- Fixed axle of a wheelchair's drive wheel, held at one end only. The wheel's motors react on a separate pin, so no drive torque reaches the axle.
- Datum: the wheel's middle plane; z outboard.
- Frame block from z = -97 to -69, with a 20 mm bore and two flats 17 mm apart. A nut and a 3.4 mm washer go on its inboard side.
- A 14 mm spacer ring fills the gap from the block to the first bearing.
- Three 20 x 37 x 9 bearings, at z = -55 to -46, -9 to 0, and 38 to 47.
- A gear on plain 20 mm bushes runs between the first two, from z = -42.5 to -12.5.
- A 5 mm lead passes through to a slip ring capsule, 12.5 x 24 mm, near the outer end.
- Loads: 716 N upward at z = 0, with shocks from kerbs; at peak drive also 1.46 kN across the first bearing.
- 200 a year.

The loads bend the axle most at the block's face: 716 x 69 = 49 N m from the wheel and 1,460 x 18.5 = 27 N m from the first bearing. With its flats and an 8.5 mm bore, the 20 mm section has a modulus of about 685 mm³, so the stress is at most 111 MPa. In 42CrMo4 that leaves a wide margin for kerb shocks. The bore costs only about 4% of the stiffness.

A 25 mm collar between z = -46 and -42.5 does two jobs. The M16 x 1.5 nut pulls block, spacer and first bearing against one side of it. The other side is the thrust face for the gear's bush. The flats only stop the axle turning while the nut is tightened.

Circlips in grooves at z = 0 and z = 36.7 back the other two bearings. From the outer end, a 12.6 mm bore runs in to z = 16 for the slip ring. Everything except the flats is round, so the part is turned and then milled once.

The model, in CadQuery:

```python
"""Axle. It carries no torque; the flats hold it while its nut is tightened."""

import cadquery as cq

SIDES = (-1, 1)
AXLE_D, AXLE_FLATS, AXLE_BORE, AXLE_END, AXLE_THREAD_Z, AXLE_FLATS_Z = 20, 17, 8.5, -116, -95, -68
SLIP_RING = (12.5, 24)
SLIP_RING_Z = 16
DISC_BEARING_Z = -55
MAIN_BEARING_Z = -9
OUTER_BEARING_Z = 38
BEARING_W = 9
SUN_Z = -41


def broken(*corners):
    """An outline of (r, z) corners; a third number chamfers that corner."""
    out = []
    for k, corner in enumerate(corners):
        here = cq.Vector(corner[:2])
        if len(corner) == 2:
            out.append(corner)
            continue
        for other in (corners[k - 1], corners[(k + 1) % len(corners)]):
            p = here + (cq.Vector(other[:2]) - here).normalized() * corner[2]
            out.append((round(p.x, 3), round(p.y, 3)))
    return out


AXLE_THREAD = (16, 1.5)
AXLE_COLLAR_D = 25
AXLE_JOURNAL_D = 19.97
CLIP_GROOVE = (19, 1.3)
COLLAR_Z, AXLE_TOP, SLIP_SEAT = (DISC_BEARING_Z + BEARING_W, SUN_Z - 1.5), OUTER_BEARING_Z + BEARING_W, SLIP_RING[0] + 0.1
GROOVES_Z = (MAIN_BEARING_Z + BEARING_W, OUTER_BEARING_Z - CLIP_GROOVE[1])  # a circlip backs each wheel bearing
AXLE = broken(
    (AXLE_BORE / 2, AXLE_END), (AXLE_THREAD[0] / 2, AXLE_END, 1), (AXLE_THREAD[0] / 2, AXLE_THREAD_Z), (AXLE_D / 2, AXLE_THREAD_Z, 0.5),
    (AXLE_D / 2, COLLAR_Z[0]), (AXLE_COLLAR_D / 2, COLLAR_Z[0]), (AXLE_COLLAR_D / 2, COLLAR_Z[1]), (AXLE_JOURNAL_D / 2, COLLAR_Z[1]),
    *[(d / 2, z + up) for z in GROOVES_Z for d, up in ((AXLE_JOURNAL_D, 0), (CLIP_GROOVE[0], 0), CLIP_GROOVE, (AXLE_JOURNAL_D, CLIP_GROOVE[1]))],
    (AXLE_JOURNAL_D / 2, AXLE_TOP, 0.5), (SLIP_SEAT / 2, AXLE_TOP), (SLIP_SEAT / 2, SLIP_RING_Z), (AXLE_BORE / 2, SLIP_RING_Z),
)

flats = (
    cq.Workplane("XY", origin=(0, 0, AXLE_THREAD_Z))
    .pushPoints([(side * (AXLE_FLATS / 2 + 2), 0) for side in SIDES])
    .rect(4, AXLE_D)
    .extrude(AXLE_FLATS_Z - AXLE_THREAD_Z)
)
axle = cq.Workplane("XZ").polyline(AXLE).close().revolve(360, (0, 0), (0, 1)).cut(flats)

result = axle
```
